A carriage runs up a rail on the front of a column, and this part ends its travel. Distances are from the column's face: the carriage's end face spans 30 to 60 mm out and 25 mm either side of centre, and the rail's block, with plastic end caps, lies below 30 mm. The stop must hold two 15 mm rubber buffers with 6 mm long M4 studs against 700 N, and a 12 mm thick limit switch with two M4 screws 18 mm apart, which the carriage meets 3.5 mm before the buffers; its plunger's tip stands 42.5 mm ahead of the line of its screws. An arm passes 60 mm out. The column's 10 mm slot takes M8 nuts and ends 30 mm beyond the rail; 40 stops a year.

The buffers must strike the carriage's metal and miss the block's end caps, so their centres are 38 mm out. Their lower edge is then at 30.5 mm. They stand 14.5 mm either side of centre, inside the carriage's width.

The block is 46 mm high. With the 12 mm switch on top it reaches 58 mm, which leaves 2 mm under the passing arm. It is 30 mm long, so it ends with the slot.

One M8 screw in the slot holds it. Tightened to about 15 kN, with friction of 0.15, it resists some 2.2 kN against the 700 N push. The screw's head is sunk in a 14 mm counterbore, 16 mm above the column, so that a short screw does and the switch can sit above it.

A plain block suits 6061 flat bar of 50 x 30 mm, sawn to 44 mm and milled from 50 to 46 mm high, then drilled and tapped M4 for buffers and switch. Left at 50 mm, it would put the switch 2 mm into the arm's way.

The part in CadQuery (millimetres):

```python
"""Rail stop. It lies on z = 0 with its buffers toward +y."""

import cadquery as cq

BOTH = (-1, 1)
PITCH = {3: 0.5, 4: 0.7, 5: 0.8, 6: 1, 8: 1.25, 10: 1.5, 12: 1.75}
CORE = {3: 2.5, 4: 3.3, 5: 4.2, 6: 5, 8: 6.8, 10: 8.5, 12: 10.2}
CLEAR = {3: 3.4, 4: 4.5, 5: 5.5, 6: 6.6, 8: 9, 10: 10.5, 12: 13}
block_width = 44
stop_high = 46
stop_long = 30
stop_seat = 16
stop_sink = 14
buffer_at = 38
stop_buffers = (-14.5, 14.5)
switch_screws = [(a * 9, -9) for a in BOTH]


def blind_threads(body, m, face, origin, points, depth):
    for d, deep in ((m, depth), (CORE[m], depth + 2.5 * PITCH[m])):
        body = body.faces(face).workplane(origin=origin).pushPoints(points).hole(d, deep)
    return body


part = (
    cq.Workplane("XY")
    .box(block_width, stop_long, stop_high, centered=(True, True, False))
    .faces(">Z")
    .workplane(origin=(0, 0, stop_high))
    .cboreHole(CLEAR[8], stop_sink, stop_high - stop_seat)
)
part = blind_threads(part, 4, ">Y", (0, stop_long / 2, buffer_at), [(x, 0) for x in stop_buffers], 8)
part = blind_threads(part, 4, ">Z", (0, 0, stop_high), switch_screws, 11)

result = part
```
